Customers bolt a load rack to our field robot at four points, and each point needs a threaded seat for an M8 screw. Taking the top of a 10 mm S355 support arm as zero, the arm has a 13 mm hole through it, and a thin deck and a plastic ledge lie above, up to 4.7 mm; the ledge has a 19 mm hole, and the deck a notch of the same 19 mm, open at its outer edge. The rack must stand on metal and never on the plastic; each seat carries 245 N at rest and about 740 N over bumps, outdoors, and 400 are needed a year.

The rack's load has to go straight into the arm, so the seat stands slightly proud of the plastic: its top is at 5.0 mm, 0.3 above the ledge.

It is a stepped S355 bush from the bar lathe, the same steel as the arm, so it welds in well. A 12.8 mm pilot, 10 long, fills the arm's hole with 0.2 of play and sets the position before welding. The 16 mm head rests on the arm and leaves 1.5 mm round it in the 19 mm hole and notch, for tolerances and for the plastic's growth in the sun.

A bump of 740 N on the ring between 13 and 16 mm is 11 MPa, so the weld need not carry the weight. The thread runs the full 15 mm, nearly twice the screw's diameter. Thread and top face are masked when the arm is painted.

CAD program (FreeCAD, mm):

```python
"""Payload socket. Tapped M8; a load rack stands on four of these, clear of the plastic"""

import FreeCAD as App
import Part
from FreeCAD import Vector

CAP_T = 10
SOCKET_D = 16
SOCKET_PILOT = 13
DECK_T = 1.5
LEDGE_Z = 322
SHELL_WALL = 3.2
DECK_TOP = LEDGE_Z - SHELL_WALL
DECK_Z = DECK_TOP - DECK_T
LEAD_IN = 0.5


def half_section(*corners):
    """To revolve about z. Each corner is diameter, z and perhaps a chamfer."""
    spots, points = [Vector(c[0] / 2, 0, c[1]) for c in corners], []
    for k, (corner, spot) in enumerate(zip(corners, spots)):
        near = spots[k - 1], spots[(k + 1) % len(spots)]
        points += [spot + (n - spot).normalize() * corner[2] for n in near] if len(corner) > 2 else [spot]
    return Part.Face(Part.makePolygon(points + points[:1]))


pilot, top = SOCKET_PILOT - 0.2, LEDGE_Z - DECK_Z + 0.3
half = half_section((8, -CAP_T), (pilot, -CAP_T, LEAD_IN), (pilot, 0), (SOCKET_D, 0), (SOCKET_D, top, LEAD_IN), (8, top))
socket = half.revolve(Vector(0, 0, 0), Vector(0, 0, 1), 360)

result = socket
Part.show(result)
```
